The greeter robot's face wears a mirror-bright visor that sweeps back over both ears. Forty a year; no moulds for this one.

The head is an egg 200 mm wide, 225 mm deep and 272 mm high. Take the middle of the ear axis as datum. The head parts into front and back on the upright plane through that axis. The back must come off rearward for service while the visor stays on the front.

Ear rings 102 mm across stand on both sides. A dark camera window, 76 mm wide and 2 mm thick, its upper corners rounded to 8 mm, sits in the face. Its straight top edge is 2 mm above the datum, and it reaches 41 mm down in a half oval. It lies on the head's surface and must show flush within the visor.

The load is only wiping and guests' fingers. The visor should look like one smooth piece with no screws.

The visor follows a double-curved egg, and at 40 a year without moulds that means printing. It is PA12 from the powder bed, filled, sanded and sprayed with mirror-chrome paint. Glue holds it to the face, so no screw shows.

It is an even 2 mm skin, offset 0.1 mm from the head for the glue. In front it is about 70 mm high, to frame the camera. It narrows to about 15 mm where it passes over the ear rings, about 3 mm clear of them at the closest. The window's opening is 0.3 mm larger all round than the window.

The tips run 46 mm past the head's parting plane and are not glued there. When the back is drawn off, its wider edge pushes each tip out by about 10 mm. Taken as a strip bent over 48 mm, that strains the skin 3 × 2 × 10 / (2 × 48²) = 1.3%, which nylon springs back from. A thicker skin would strain more.

The model, in build123d:

```python
"""Visor. Glued to the face only: its tips spring aside when the back of the head comes off.

The origin is on the floor under the robot: the middle of the ear axis lies at (0, 10, 1420). z is up, and the face looks toward -y."""

import functools
import math
from build123d import *

def circle_of(r, count, start=0.0):
    return [(r * math.cos(a), r * math.sin(a)) for k in range(count) for a in [math.radians(start + 360 * k / count)]]


PRINT_GAP = 0.3
HEAD = [
    (1277, 16, -34, -2, 2), (1283, 34, -49, 24, 2), (1295, 50, -63, 50, 2), (1314, 66, -78, 71, 2), (1350, 85, -98, 92, 2), (1380, 94, -106, 106, 2),
    (1420, 100, -108, 116, 2), (1455, 98, -103, 118, 2), (1488, 89, -88, 112, 2), (1520, 68, -63, 89, 2), (1540, 42, -34, 58, 2), (1549, 14, -5, 25, 2)]
VISOR_T = 2.0
VISOR_TOP = [(56, 1461), (48, 1473), (35, 1484), (12, 1491), (-13, 1490), (-37, 1482), (-67, 1462), (-88, 1444), (-102, 1434), (-120, 1429)]
VISOR_HEM = [(50, 1456), (42, 1464), (26, 1472), (5, 1476), (-22, 1472), (-42, 1459), (-58, 1434), (-74, 1404), (-87, 1381), (-101, 1363), (-120, 1352)]
WINDOW_TOP, WINDOW = 1422, (76, 41)


def cut(*solids):
    add(list(solids), mode=Mode.SUBTRACT)


def side_view(top, hem, reach=150):
    """A prism across the robot between two curves (y, z); each runs level behind its second point, if its first two are level."""
    with BuildPart() as prism:
        with BuildSketch(Plane.YZ):
            with BuildLine():
                for curve in (top, hem):
                    if curve[0][1] == curve[1][1]:
                        Line(*curve[:2])
                        Spline(*curve[1:], tangents=[(-1, 0), Vector(curve[-1]) - Vector(curve[-2])])
                    else:
                        Spline(*curve)
                Line(top[0], hem[0])
                Line(top[-1], hem[-1])
            make_face()
        extrude(amount=reach, both=True)
    return prism.part


def overlay(body, prism, thickness):
    """A trim that lies on the body where the prism crosses it; its edges stand square to the surface."""
    return Solid.thicken(body.faces().sort_by(SortBy.AREA)[-1].intersect(prism).face(), thickness)


def even(rows, count):
    """Rows at even steps, on curves that pass through the given ones and never overshoot."""
    steps = [math.hypot(b[0] - a[0], max(abs(v - u) for u, v in zip(a[1:4], b[1:4]))) for a, b in zip(rows, rows[1:])]
    rates = [[(v - u) / h for u, v in zip(a, b)] for a, b, h in zip(rows, rows[1:], steps)]
    slopes = [rates[0], *([2 * p * q / (p + q) if p * q > 0 else 0 for p, q in zip(a, b)] for a, b in zip(rates, rates[1:])), rates[-1]]
    out = []
    for i in range(count):
        s, k = i * sum(steps) / (count - 1), 0
        while k < len(steps) - 1 and s > steps[k]:
            s, k = s - steps[k], k + 1
        t, h = s / steps[k], steps[k]
        out.append([(1 + 2 * t) * (1 - t) ** 2 * a + t * (1 - t) ** 2 * h * p + t * t * (3 - 2 * t) * b + t * t * (t - 1) * h * q
                    for a, b, p, q in zip(rows[k], rows[k + 1], slopes[k], slopes[k + 1])])
    return out


def oval(z, half, front, back, fullness, start, count=32):
    """A level section: an ellipse at fullness 2, nearly a rectangle at 5."""
    points = []
    for c, s in circle_of(1, count, start):
        r = (abs(c) ** fullness + abs(s) ** fullness) ** (-1 / fullness)
        points.append(Vector(half * r * c, (front + back) / 2 + (back - front) / 2 * r * s, z))
    return Wire([Edge.make_spline(points, periodic=True, parameters=list(range(count + 1)))])


def flowing(rows, count, start=90):
    """The smooth solid through rows (z, half width, front, back, fullness)."""
    return Solid.make_loft([oval(*row, start) for row in even(rows, count)])


@functools.cache
def head_body(grow=0.0):
    """The egg, grown or shrunk by so much all round."""
    middle, tall = (HEAD[0][0] + HEAD[-1][0]) / 2, (HEAD[-1][0] - HEAD[0][0]) / 2
    _, half, front, back, _ = max(HEAD, key=lambda row: row[1])
    mid, deep = (front + back) / 2, 1 + 2 * grow / (back - front)
    return flowing([(middle + (z - middle) * (1 + grow / tall), a * (1 + grow / half), mid + (f - mid) * deep, mid + (b - mid) * deep, n) for z, a, f, b, n in HEAD], 26)


def window_prism(grow):
    with BuildPart() as prism:
        with BuildSketch(Plane.XZ.offset(60)) as outline:
            with Locations((0, WINDOW_TOP)):
                Ellipse(WINDOW[0] / 2 + grow + 1, WINDOW[1] + grow)
            with Locations((0, WINDOW_TOP + grow)):
                Rectangle(200, 100, align=(Align.CENTER, Align.MIN), mode=Mode.SUBTRACT)
            fillet(outline.vertices().group_by(Axis.Y)[-1], 8 + grow)
        extrude(amount=70)
    return prism.part


with BuildPart() as visor:
    add(overlay(head_body(0.1), side_view(VISOR_TOP, VISOR_HEM), VISOR_T))
    cut(window_prism(PRINT_GAP))

result = visor.part
```
